A small toy robot rolls on four of these, two on each driven axle. The wheel carries a soft tyre with an 18.4 mm bore and a width of 4.7 mm, which needs about 3% of stretch to grip and must not creep off toward the axle's bearing or the robot's foot.

The datum is the end face of the axle's bearing. From it a knurled steel end, 2.5 mm across, sticks out 5.2 mm. The wheel is pushed on by hand press when the axle is in its bearings, before the tyre and the foot go on, and it must not rub on the bearing. The foot leaves room to 7 mm from the datum. The wheel takes up to 30 N from the floor and about 145 mN m from the axle. 400,000 a year.

At 400,000 a year this is a job for a hot-runner mould. Acetal is tough enough to be pressed on a knurl and hold it.

The rim is 19 mm across, which stretches the tyre by 3%. A flange, 1 mm high and 0.9 mm thick, stands on the inner side and keeps the tyre from creeping toward the bearing. Outward only its grip holds it, 0.8 mm from the foot, on a rim that narrows that way by its draft: as drawn, the wheel misses that need. It must get a second lip on the rim's outer edge, 0.5 mm high and 0.4 mm thick, and the flange must be thinned to 0.5 mm, so that lip, tyre and flange still fit in 5.6 mm (0.4 + 4.7 + 0.5). The mould then needs slides round the rim.

The bore is 2.44 mm for a press fit and 5 mm deep. It is blind: the axle's end meets its floor and leaves the hub 0.2 mm from the bearing, so the press needs no stop. The hub stands 0.4 mm proud of the flange, and only it comes near the bearing.

Hub and rim are joined by a 1.5 mm web on the outer side, and the rest is open, so that all walls are thin. The gate is in the middle of the outer face, which fills the rim evenly and keeps it round.

The model, in FreeCAD:

```python
"""Wheel. A flanged rim and a hub, joined by a web on the outer side, where the gate's mark runs clear. Its bore is blind, and the axle's end is its stop.
Z points away from the bearing, and its zero is the flange's inner face, 0.6 mm from the bearing's end face."""

import FreeCAD as App
import Part
from FreeCAD import Vector

TIGHT = 0.06
HUB_D = 19
WHEEL_W = 5.6
WHEEL_H = 15.9
WHEEL_SEAT_D = 2.5
AXLE_L = 41
HUB_NOSE = 0.4


def turned(points):
    """An outline (radius, along) revolved about the Z axis."""
    spots = [Vector(r, 0, a) for r, a in points]
    section = Part.Face(Part.makePolygon(spots + spots[:1]))
    return section.revolve(Vector(0, 0, 0), Vector(0, 0, 1), 360)


def pocket(d, mouth, end, lead):
    """A hole with a lead-in at its mouth, d across at its end."""
    r = d / 2
    return turned(((0, mouth - 0.2), (r + lead + 0.2, mouth - 0.2), (r, mouth + lead), (r, end), (0, end)))


r, web = HUB_D / 2, WHEEL_W - 1.5
wheel = turned(((0, -HUB_NOSE), (2.6, -HUB_NOSE), (2.7, web), (r - 1.6, web), (r - 1.5, 0), (r + 1, 0), (r + 1, 0.9), (r, 0.9), (r - 0.06, WHEEL_W), (0, WHEEL_W)))
bore = pocket(WHEEL_SEAT_D - TIGHT, -HUB_NOSE, AXLE_L / 2 - WHEEL_H, 0.25)

result = wheel.cut(bore)
Part.show(result)
```
